We need the base for the long profile rails that carry the travelling column of a panel machining centre.

- The rail is 4960 long and 34 wide at its base. It has 62 screws M8 at 80 pitch, the first 40 from its end, and they reach 13 past the base.
- Behind it is the flat side of a welded bed beam: hollow steel section, 4976 long, 250 high, wall 10, corners 20. The rail's axis lies at least 70 from the beam's edges.
- After welding, that side is straight to about 1 mm only. The two rails, 500 apart, must lie in one plane.
- The rail's base may stand up to 25 off the beam.
- Each carriage block, 138 long, pushes or pulls with up to 13 kN when the column brakes.

The bed stands in wood dust. 400 a year.

The screws need 13 mm of thread and the beam's wall has only 10. The wall is also too crooked for a rail and too thin to be ground true. A solid bar between them solves both.

It is S235 flat bar, 70 x 20, sawn to the rail's 4960 and welded to the beam. Mild steel welds to the bed without special care. At 70 wide it leaves 18 beside the rail on each side and stays on the flat of the beam, clear of the corners.

The top is ground after welding, both seats together, so that welding distortion is taken out and the rails share a plane. The 62 threads M8 are tapped in line afterwards. Grinding takes up to about 1 off the bar's 20, so the threads are at least 19 deep, which leaves 6 beyond the screw's end. The beam's wall closes them behind, so the core drill runs 4 on into it to make room for the tap's lead. A block is shorter than two screw pitches: centred on one screw it reaches no other, and that screw can see nearly all of the 13 kN. Tightened to about 17 kN, as an M8 of class 8.8 can be, it still holds the rail down. The sawn ends get a 0.3 chamfer for the hands.

The part in FreeCAD (millimetres):

```python
"""X rail seat."""

import FreeCAD as App
import Part
from FreeCAD import Vector

EDGE_BREAK = 0.3


def row(first, pitch, count):
    return [first + k * pitch for k in range(count)]


def centred(pitch, count):
    return row(-pitch * (count - 1) / 2, pitch, count)


RAILS = {25: (23, 22, 16.6, 60, 6, 9, 40, 5.5, 48, 84, 58, 35, 35, 8),
         30: (28, 26, 20.5, 80, 8, 12, 45, 6, 60, 97.4, 70, 40, 40, 10),
         35: (34, 29, 25, 80, 8, 12, 55, 7.5, 70, 138.2, 105.8, 72, 50, 12)}
X_RAIL_LENGTH = 4960
X_SEAT = (70, 20)
X_RAIL_SCREWS = centred(RAILS[35][3], 62)


def break_ends(bar):
    """Chamfers the outline of both sawn ends."""
    box = bar.BoundBox
    edges = [e for e in bar.Edges
             if min(abs(e.CenterOfMass.x - box.XMin), abs(e.CenterOfMass.x - box.XMax)) < 0.01]
    return bar.makeChamfer(EDGE_BREAK, edges)


def seat_bar(length, section, d, points):
    """A flat bar on z = 0, ground on top, with a row of threads."""
    width, height = section
    bar = Part.makeBox(length, width, height, Vector(-length / 2, -width / 2, 0))
    holes = [Part.makeCylinder(d / 2, height, Vector(x, y, 0)) for x, y in points]
    return bar.cut(holes)


def make_x_rail_seat():
    seat = seat_bar(X_RAIL_LENGTH, X_SEAT, 8, [(x, 0) for x in X_RAIL_SCREWS])
    return break_ends(seat)


result = make_x_rail_seat()
Part.show(result)
```
